A key's cam must push a catch 95 mm away, past a spindle. Datum: spindle axis, x toward the key, z from the door. The part travels 4.2 mm toward −x between guides at z = 3.95 and 5.97 and side walls 24.2 mm apart; a boss limits it at x = 38.

The cam turns about x = 29.5. It is 9 mm wide with a round lobe 4.2 mm off its axis, pointing to +y at rest and to −x after a quarter turn. A fixed stop wall round it, out to 7 mm radius, fills the −y side from x = 25.3, and the +x side up to y = 4.2. The catch's face waits at x = −65.5, on the centre line. In the way stand the 14 mm spindle and two 9.5 mm bosses at x = −21 and −34.

Without the key, nothing may shift the part. A stuck catch loads it with 240 N. 60,000 a year.

Everything happens in one thin layer, so a flat stamping does it: DC01, 1.52 mm thick, zinc plated, with 0.25 mm of play to the guides above and below. It is 23.6 mm wide, guided by the side walls.

One window, 14.5 mm wide, passes the spindle and both bosses. On the key side it runs 4.9 mm beyond the spindle, so that 4.2 mm of travel still leaves clearance. The strips beside it are 4.5 mm wide; 240 N over both gives 17 MPa.

At the cam, a straight edge at x = 25 takes the lobe's push. An arm reaches round the lobe on the +y side, clear of the stop wall, and ends in a 3 mm tab behind it. Turning the key back pulls the slide home by this tab, and while the cam is locked, edge and tab hold the slide both ways. The far end is plain and pushes the catch's face.

CAD program (CadQuery, mm):

```python
"""Transfer slide. It pushes the catch open; the cam holds it both ways, so that it is locked when the key is out."""

import cadquery as cq

BORE_D = 14
CASE_SCREWS = [(-34, 0), (-21, 0)]
BOSS_D = 9.5
CATCH_Z = 4.2
FOOT_X = (-91, -65.5)
THROW = 4.2
SLIDE_T = 1.52
SLIDE_W = 23.6
SLIDE_TAB = 3
SLIDE_PLAY = 0.25
CYLINDER_X = 29.5
CAM_R = 4.5

# Outline of the transfer slide; its arm and tab reach round the cam's lobe.
half, face, tab, arm, tip = SLIDE_W / 2, CYLINDER_X - CAM_R, CYLINDER_X + CAM_R + 0.05, CAM_R + THROW + 0.4, CAM_R + 0.4
yoke = [(face, -half), (face, arm), (tab, arm), (tab, tip), (tab + SLIDE_TAB, tip), (tab + SLIDE_TAB, half)]
plate = (
    cq.Workplane("XY", origin=(0, 0, CATCH_Z))
    .polyline([(FOOT_X[1], half), (FOOT_X[1], -half), *yoke])
    .close()
    .extrude(SLIDE_T)
    .edges("|Z")
    .filter(lambda e: abs(e.Center().y - tip) > 0.01)
    .fillet(2)
    .edges("|Z")
    .filter(lambda e: abs(e.Center().y - tip) < 0.01)
    .fillet(0.8)
)

# Window
edge = BORE_D / 2 + SLIDE_PLAY
window_x = (CASE_SCREWS[0][0] - BOSS_D / 2 - 0.6, edge + THROW + 0.4)
window = (
    cq.Workplane("XY", origin=(sum(window_x) / 2, 0, CATCH_Z))
    .rect(window_x[1] - window_x[0], 2 * edge)
    .extrude(SLIDE_T)
    .edges("|Z")
    .fillet(4)
)

result = plate.cut(window)
```
